Design the door of the dust bag chamber in a robot vacuum's dock, 100,000 a year. It closes an upright opening of 264 x 140 mm with 14 mm corners, and an emptying fan can pull 19 kPa behind it if the inlet blocks. A closed-cell foam ring, 3 mm wide and 4 mm deep, goes round the door and seals inside the opening when squeezed by a third.

Measured from the opening's face, the bag begins 12 mm behind. In front, an outer panel leaves 10.5 mm, reduced to 6.3 mm at its ribs; between x = ±44 mm, and from 41 to 94 mm above the opening's centre, there are no ribs. A 6 mm optical switch on the centreline, 11 mm above the opening's top edge, must be covered only when the door is in. The owner opens it by hand, without tools.

Suction does the locking: the door is a plug with a flange that overlaps the opening by 7 mm all round, so the fan pulls it tighter. A 10 mm skirt stands 2 mm inside the opening, which squeezes the 3 mm foam by a third and holds the door when the fan is off.

At 19 kPa the load is 0.264 × 0.140 × 19,000 = 700 N. The 3.5 mm plate therefore has a grid of ribs 9 mm deep on its inner side. Taken as a simple strip 66 mm wide with one upright rib, it reaches about 37 MPa at the rib's tip, close to what ABS bears. The crossing ribs and the short sides relieve it, but it needs a test with the inlet blocked.

A 12 mm wide tab at the top covers the switch. The grip is a 50 mm ledge, 6.4 mm proud, in the space free of panel ribs. Everything points along one axis, so a plain two-part injection mould makes it.

The model, in build123d:

```python
"""Chamber cover. A plug that the foam round it holds in, and that the fan's suction draws onto its flange. Its tab covers a switch.

Drawn where it sits in the dock: z is up, and y runs into the chamber. The opening's face is at y = 14, and its centre at x = 0, z = 245."""

from build123d import *

DOCK_WALL = 3.5
DRAFT = 0.6
FRAME_INSET = 14.0
SEAL_GAP = 2.0
CHAMBER = (-132, 132, 175, 315)
COVER_EYE = (0, 326)
ALONG_Y = Plane.XZ  # sketch in x and z, heights along y


def rect(x0, x1, y0, y1, r=0.0):
    with BuildSketch() as s:
        with Locations(((x0 + x1) / 2, (y0 + y1) / 2)):
            RectangleRounded(abs(x1 - x0), abs(y1 - y0), r) if r else Rectangle(abs(x1 - x0), abs(y1 - y0))
    return s.sketch


def merged(*shapes, less=(), within=None):
    with BuildSketch() as s:
        for shape in shapes:
            add(shape)
        for shape in less:
            add(shape, mode=Mode.SUBTRACT)
        if within:
            add(within, mode=Mode.INTERSECT)
    return s.sketch


def prism(sketch, start, end, on=Plane.XY, draft=DRAFT, nose=0.0):
    """The sketch extruded from start to end. It has its size at start and narrows by the draft; walls to 3 mm need none. nose: the radius round its end."""
    solids = []
    for face in sketch.faces():
        face = face if face.normal_at().Z > 0 else -face
        way = -1 if on is ALONG_Y else 1
        foot = on.offset(way * start)
        solid = Solid.extrude(face.moved(foot.location), on.z_dir * (way * (end - start)))
        if draft and abs(end - start) > 3.001:
            flanks = [f for f in solid.faces() if abs(f.normal_at().dot(on.z_dir)) < 0.5]
            solid = solid.draft(flanks, Plane(foot.origin, z_dir=on.z_dir * (way * (end - start))), draft)
        if nose:
            solid = solid.fillet(nose, solid.faces().sort_by(Axis(foot.origin, on.z_dir * (way * (end - start))))[-1].edges())
        solids.append(solid)
    return Compound(solids)


def pad(sketch, start, end, on=Plane.XY, draft=DRAFT, nose=0.0):
    add(prism(sketch, start, end, on, draft, nose))


def chamber_plan(grow):
    x0, x1, z0, z1 = CHAMBER
    return rect(x0 - grow, x1 + grow, z0 - grow, z1 + grow, 14 + grow)


with BuildPart() as p:
    pad(merged(chamber_plan(7), rect(-6, 6, CHAMBER[3], COVER_EYE[1] + 5, 2)), FRAME_INSET, FRAME_INSET - DOCK_WALL, ALONG_Y)
    pad(merged(chamber_plan(-SEAL_GAP), less=[chamber_plan(-SEAL_GAP - 1.8)]), FRAME_INSET, FRAME_INSET + 10, ALONG_Y)
    pad(merged(*[rect(-129, 129, z - 0.8, z + 0.8) for z in (210, 245, 280)], *[rect(x - 0.8, x + 0.8, 178, 312) for x in (-66, 0, 66)]), FRAME_INSET, FRAME_INSET + 9, ALONG_Y)
    pad(rect(-25, 25, 299, 301.4), FRAME_INSET - DOCK_WALL, DOCK_WALL + 0.6, ALONG_Y)

result = p.part
```
